A welding robot's forearm holds the wrist and its two motors, and every kilogram here loads the elbow. Datum: the roll adapter's face, 176 mm across, with a 118 spigot 4 high and eight M6 on 161. The wrist axis lies 742 ahead, level. The wrist is 76 wide. On its right a reducer (74 body, 95 flange, twelve M3 on 84) seats 47 from the middle; on its left a bearing cap (74 pilot, four M4 on 85) seats at 62. The motors, 60 square and 105 long, go in from right and left, 222.5 and 325 behind the wrist axis. Their plates seat at 62, with M4 at ±20 along and ±41 up. Belt covers seat there too, with M4 406 behind the wrist axis, 275 behind at ±55 and 80 behind at ±53. Four leads enter along the roll axis. A clip on top, 310 behind the wrist axis and 90 above it, guides the torch cable and is held by an M6 screw. To zero the wrist, a gauge puts a 4 mm pin into the top of the forearm, straight above the wrist axis and 50 left of the middle. Elbow peak torque: 1,020 N·m. 100 a year.

Light, hollow and full of seats: that is a cored sand casting in A356, milled where things bolt on.

The rear is a round flange with a 118 bore that centres it on the adapter. Ahead of it the arm narrows to about 118 × 110 with 6 mm walls. Even the elbow's whole 1,020 N·m gives only some 19 MPa there. It then widens for the motors. They lie across the hollow, and 105 mm of motor leaves 8 mm to the far wall. Windows of 88 × 70 let them in with their plugs.

The front is a fork with an 80 mm gap, 2 mm clear of the wrist on each side. Both 74 mm wrist bores are finished in one pass, since reducer and far bearing must share an axis. The flat sides at 62 carry motor plates and belt covers in one milling cut each. A boss on top has an M6 thread.

The model, in CadQuery:

```python
"""Forearm. x runs ahead along the roll axis, y up and z to the right; the adapter's face lies at x = 303 and the wrist axis at x = 1045. J5 bends the wrist, and J6 turns the tool."""

import math
import cadquery as cq

PITCH = {3: 0.5, 4: 0.7, 5: 0.8, 6: 1, 8: 1.25, 10: 1.5, 12: 1.75, 16: 2, 20: 2.5}  # ISO 261 coarse
CLEAR = {3: 3.4, 4: 4.5, 5: 5.5, 6: 6.6, 8: 9, 10: 11, 12: 13.5, 16: 17.5}  # ISO 273 medium
PIN = 4
PIN_IN = 5
LEAD = 0.5  # lead-in chamfer
EDGE = 0.5


def ring(workplane, pcd, count, start=0):
    """The places of a bolt circle about an axis."""
    return workplane.polarArray(pcd / 2, start, 360, count)


FORE_L = 1045
SW5_OD, SW5_FLANGE, SW5_BODY, SW5_FACE, SW5_BOLTS = 95, 8, 74, 19, (84, 12)
J5_BELT = 222.5
J6_BELT = 325
COLLAR_D, COLLAR_X, COLLAR_T, COLLAR_PILOT, COLLAR_BOLTS = 176, 303, 12, 118, (161, 8, 22.5)
FORE_ROWS = [(x, -half, half, -wide, wide, n, 0) for x, half, wide, n in [(310, 73, 73, 2), (400, 66, 64, 2), (500, 59, 55, 2.2), (620, 72, 57, 3.2), (740, 82, 58, 4), (900, 76, 58, 4), (1030, 67, 58, 4), (1112, 67, 58, 4)]]
FORE_ROOM = [(x, -half, half, -wide, wide, n, 0) for x, half, wide, n in [(255, 56, 56, 2), (320, 56, 56, 2), (360, 63, 62, 2), (410, 59, 57, 2), (500, 53, 49, 2.2), (620, 66, 51, 3.2), (740, 75, 51, 4), (880, 70, 51, 4), (908, 62, 46, 4)]]
SIDE_Z, SIDE_X, SIDE_R = 62, 695, (64, 60)  # the flat sides under the belt covers
DRESS_AT, DRESS_D = (735, 90, 0), 22  # a boss with a screw, for a clip that guides the torch cable
FORK_X, FORK_HALF = 920, 40
BELT_COVER_SCREWS = [(SIDE_X - 56, 0), (770, -55), (770, 55), (965, -53), (965, 53)]
WINDOW, WINDOW_SHIFT = (88, 70), -8  # motor windows
MOTOR_PLATE_SCREWS = [(-20, -41), (-20, 41), (20, -41), (20, 41)]
WRIST_HALF = 38
WAVE_PILOT = 2
BEARING_CAP_BOLTS = (85, 4, 45)


def tap(places, side, m, depth):
    """A thread at its major diameter; a blind one is drilled three pitches deeper."""
    thread = places.circle(m / 2).extrude(-side * depth)
    drilled = places.circle((m - PITCH[m]) / 2).extrude(-side * (depth + 3 * PITCH[m]))
    return thread.union(drilled)


def section(x, y0, y1, z0, z1, n, mid, slope):
    """The outline across x: y0 to y1 wide at the parting mid, z0 to z1 high; n: 2 an ellipse, 6 nearly square; slope: the draft."""
    y, half, edges = (y0 + y1) / 2, (y1 - y0) / 2, []
    for high in (z1 - mid, z0 - mid):
        lean = min(slope * abs(high), 0.6 * half)
        turns = [k * math.pi / 400 for k in range(401)]
        rise = [abs(math.sin(t)) ** (2 / n) if 0 < k < 400 else 0 for k, t in enumerate(turns)]
        fine = [cq.Vector(x, y + (half - lean * r) * math.copysign(abs(math.cos(t)) ** (2 / n), math.cos(t)), mid + high * r) for t, r in zip(turns, rise)]
        run = [0]
        for a, b in zip(fine, fine[1:]):
            run.append(run[-1] + (b - a).Length)
        points, i = [fine[0]], 0
        for k in range(1, 12):
            s = run[-1] * k / 12
            while run[i + 1] <= s:
                i += 1
            points.append(fine[i] + (fine[i + 1] - fine[i]) * ((s - run[i]) / (run[i + 1] - run[i])))
        points.append(fine[-1])
        ways = [cq.Vector(0, -lean, way * high).normalized() * (run[-1] / 12) for way in (1, -1)]
        edges.append(cq.Edge.makeSpline(points, tangents=ways, parameters=list(range(13)), scale=False))
    return cq.Wire.assembleEdges(edges)


def barrel_end(last, depth):
    """Rows that close a loft as a barrel about z."""
    x, y0, y1, z0, z1, n, mid = last
    y, rows = (y0 + y1) / 2, []
    for f in (0.12, 0.2, 0.3, 0.4, 0.5, 0.6, 0.7, 0.8, 0.87, 0.93, 0.97, 0.99, 1):
        high = 1 - (1 - f) ** 4 * 1.3
        rows.append((x + depth * (1 - math.sqrt(1 - f * f)), y + (y0 - y) * f, y + (y1 - y) * f, mid + (z0 - mid) * high, mid + (z1 - mid) * high, n, mid))
    return rows


def even(rows):
    """Rows at even steps, on curves that pass through the given ones without overshoot."""
    steps = [math.hypot(b[0] - a[0], max(abs(v - u) for u, v in zip(a[1:5], b[1:5]))) for a, b in zip(rows, rows[1:])]
    rates = [[(v - u) / h for u, v in zip(a, b)] for a, b, h in zip(rows, rows[1:], steps)]
    slopes = [rates[0], *([2 * p * q / (p + q) if p * q > 0 else 0 for p, q in zip(a, b)] for a, b in zip(rates, rates[1:])), rates[-1]]
    out, count = [], min(max(round(sum(steps) / 15), 20), 40)
    for i in range(count):
        s, k = i * sum(steps) / (count - 1), 0
        while k < len(steps) - 1 and s > steps[k]:
            s, k = s - steps[k], k + 1
        t, h = s / steps[k], steps[k]
        out.append([(1 + 2 * t) * (1 - t) ** 2 * a + t * (1 - t) ** 2 * h * p + t * t * (3 - 2 * t) * b + t * t * (t - 1) * h * q for a, b, p, q in zip(rows[k], rows[k + 1], slopes[k], slopes[k + 1])])
    return out


def lofted(rows, end=0, draft=2):
    """A smooth solid along x through rows (x, y0, y1, z0, z1, n, mid); end: the radius of a barrel that closes it."""
    rows = even([*rows[:-1], *(barrel_end(rows[-1], -end)[::-1] if end else rows[-1:])])
    near = [(rows[max(k - 1, 0)], rows[min(k + 1, len(rows) - 1)]) for k in range(len(rows))]
    steep = [min(math.hypot(1, max(abs(b[1] - a[1]), abs(b[2] - a[2])) / (b[0] - a[0])), 4) for a, b in near]
    wires = [section(*r, math.tan(math.radians(draft)) * s) for r, s in zip(rows, steep)]
    return cq.Workplane(obj=cq.Solid.makeLoft(wires))


def belt_sides():
    """The drafted sides that carry the belt cases, with their rims broken."""
    rear, front = (r + 3 for r in SIDE_R)
    sin = (rear - front) / (FORE_L - SIDE_X)
    cos = math.sqrt(1 - sin**2)
    a = (SIDE_X + rear * sin, rear * cos)
    b = (FORE_L + front * sin, front * cos)
    return (
        cq.Workplane("XY")
        .moveTo(*b)
        .lineTo(*a)
        .threePointArc((SIDE_X - rear, 0), (a[0], -a[1]))
        .lineTo(b[0], -b[1])
        .threePointArc((FORE_L + front, 0), b)
        .close()
        .extrude(SIDE_Z, taper=2)
        .faces(">Z")
        .edges()
        .chamfer(EDGE)
        .mirror("XY", union=True)
    )


# the skin, with the collar and the boss
collar_profile = (
    cq.Sketch()
    .polygon([(0, 0), (0, COLLAR_D / 2), (COLLAR_T + 1, COLLAR_D / 2), (COLLAR_T + 6, 0), (0, 0)])
    .vertices(">(1,1,0)")
    .fillet(3)
)
collar = cq.Workplane("XY", origin=(COLLAR_X, 0, 0)).placeSketch(collar_profile).revolve(360, (0, 0, 0), (1, 0, 0))
boss = (
    cq.Workplane("XY", origin=DRESS_AT)
    .polyline([(0, -12), (DRESS_D / 2 + 3, -12), (DRESS_D / 2 + 3 * 2 / 14, 0), (0, 0)])
    .close()
    .revolve(360, (0, 0, 0), (0, 1, 0))
)
forearm = lofted(FORE_ROWS, FORE_ROWS[-1][2]).union(belt_sides()).union(collar).union(boss)

# the hollow and the fork
room = lofted(FORE_ROOM)
motors = [(1, FORE_L - J5_BELT), (-1, FORE_L - J6_BELT)]  # the side and the x of the J5 and J6 motors
for side, x in motors:
    window = (
        cq.Workplane("XY", origin=(x + WINDOW_SHIFT, 0, side * 20))
        .rect(*WINDOW)
        .extrude(side * (SIDE_Z + 5))
        .edges("|Z")
        .fillet(8)
    )
    room = room.union(window)
fork = cq.Workplane("XY", origin=(FORK_X + 120, 0, 0)).box(240, 220, 2 * FORK_HALF).edges("|Y").fillet(14)
forearm = forearm.cut(room).cut(fork)

# screws of the belt covers and the motor plates
for side, x in motors:
    spots = [*BELT_COVER_SCREWS, *((x + u, v) for u, v in MOTOR_PLATE_SCREWS)]
    places = cq.Workplane("XY", origin=(0, 0, side * SIDE_Z)).pushPoints(spots)
    forearm = forearm.cut(tap(places, side, 4, 10))

# the seats of J5, bored in line
j5_seat = WRIST_HALF - WAVE_PILOT + SW5_FACE - SW5_FLANGE
flange_r, body_r = (SW5_OD + 3) / 2, SW5_BODY / 2
j5_bore = (
    cq.Workplane("XZ", origin=(FORE_L, 0, 0))
    .polyline(
        [
            (0, SIDE_Z),
            (flange_r + LEAD, SIDE_Z),
            (flange_r, SIDE_Z - LEAD),
            (flange_r, j5_seat),
            (body_r + LEAD, j5_seat),
            (body_r, j5_seat - LEAD),
            (body_r, LEAD - SIDE_Z),
            (body_r + LEAD, -SIDE_Z),
            (0, -SIDE_Z),
        ]
    )
    .close()
    .revolve(360, (0, 0, 0), (0, 1, 0))
)
flange_taps = (
    ring(cq.Workplane("XY", origin=(FORE_L, 0, j5_seat)), *SW5_BOLTS)
    .circle(3 / 2)
    .extrude(FORK_HALF - j5_seat)
)
cap_places = ring(cq.Workplane("XY", origin=(FORE_L, 0, -SIDE_Z)), *BEARING_CAP_BOLTS)
forearm = forearm.cut(j5_bore).cut(flange_taps).cut(tap(cap_places, -1, 4, 10))

# the collar's pilot, its screws and the far side of its flange, cut for their heads
pilot = (
    cq.Workplane("XY", origin=(COLLAR_X, 0, 0))
    .polyline([(0, 0), (0, COLLAR_PILOT / 2 + LEAD), (LEAD, COLLAR_PILOT / 2), (5, COLLAR_PILOT / 2), (5, 0)])
    .close()
    .revolve(360, (0, 0, 0), (1, 0, 0))
)
collar_holes = (
    ring(cq.Workplane("YZ", origin=(COLLAR_X, 0, 0)), *COLLAR_BOLTS)
    .circle(CLEAR[6] / 2)
    .extrude(COLLAR_T + 3)
)
back_face = (
    cq.Workplane("YZ", origin=(COLLAR_X + COLLAR_T, 0, 0))
    .circle(COLLAR_D)
    .circle((COLLAR_BOLTS[0] - 12) / 2)
    .extrude(4)
)
forearm = forearm.cut(pilot).cut(collar_holes).cut(back_face)

# one of two pin holes, here and in the wrist: a two-pin gauge enters both when the wrist stands straight
zero_mark = (
    cq.Workplane("XY", origin=(FORE_L, SIDE_R[1] + 1 + LEAD, -50))
    .polyline([(0, 0), (PIN / 2, 0), (PIN / 2, -PIN_IN - 1), (0, -PIN_IN - 1 - 0.3 * PIN)])
    .close()
    .revolve(360, (0, 0, 0), (0, 1, 0))
)
dress_tap = cq.Workplane("XZ", origin=DRESS_AT).circle(6 / 2).extrude(16)
forearm = forearm.cut(zero_mark).cut(dress_tap)

result = forearm
```
